Cooling ducts 10 mm deep run from bottom to top through a transformer coil 356 mm high, and spacers have to hold them open while foil and wire are wound over them and for the life of the coil. At front and rear they stand in rows of four, one duct behind another, on the centreline and 36 mm to each side of it, except that leads take the place of two on the front centreline; the duct between the two windings has them at its sides as well. A block 12 mm wide presses on the end of each outer row with 600 N, the windings may reach 165 °C, air must pass freely, and 28 a coil make 25,200 a year.

At 25,200 a year the spacer has to be something that is only cut to length. Pultruded glass polyester of a 220 °C class does that: it insulates, is stiff along its length, and is sawn to 356 mm, so its ends finish level with the coil's.

The section is a dogbone, 10 mm deep to span the duct and 9 mm wide. Its broad faces lie flat on the winding, so the stick doesn't tip when the next layer is pulled tight over it. Corners of 1 mm radius keep it from cutting the paper.

Between the faces, two flutes of 3 mm radius narrow it to a 5 mm waist. That gives about 18% of its section back to the air.

About 73 mm² is left. If one stick had to carry a block's whole load, it would see 600 / 73 = 8 MPa, which is little for this material. Standing free, though, it would bow sideways first: with a second moment of 365 mm⁴ across the waist and a modulus of 17 GPa, a pin-ended stick buckles at π² × 17,000 × 365 / 356² = 480 N. In the coil it is kept straight by the layers wound tight over it, which grip both broad faces from end to end, and by the baked varnish that bonds them.

The model, in FreeCAD:

```python
"""Duct stick. Dogbone section that spans the duct along y."""

import FreeCAD as App
import Part
from FreeCAD import Vector

WINDING_H, COLLAR_H = 332, 12
COIL_H = WINDING_H + 2 * COLLAR_H
DUCT = 10
STICK_W, STICK_WAIST, STICK_FLUTE, STICK_CORNER = 9, 5, 3, 1

stick = Part.makeBox(STICK_W, DUCT, COIL_H, Vector(-STICK_W / 2, -DUCT / 2, 0))
corners = [e for e in stick.Edges if abs(e.BoundBox.ZLength - COIL_H) < 0.01]
stick = stick.makeFillet(STICK_CORNER, corners)

flute = Part.makeCylinder(STICK_FLUTE, COIL_H, Vector(STICK_WAIST / 2 + STICK_FLUTE, 0, 0))
stick = stick.cut(flute)
stick = stick.cut(flute.mirror(Vector(0, 0, 0), Vector(1, 0, 0)))

result = stick.removeSplitter()
Part.show(result)
```
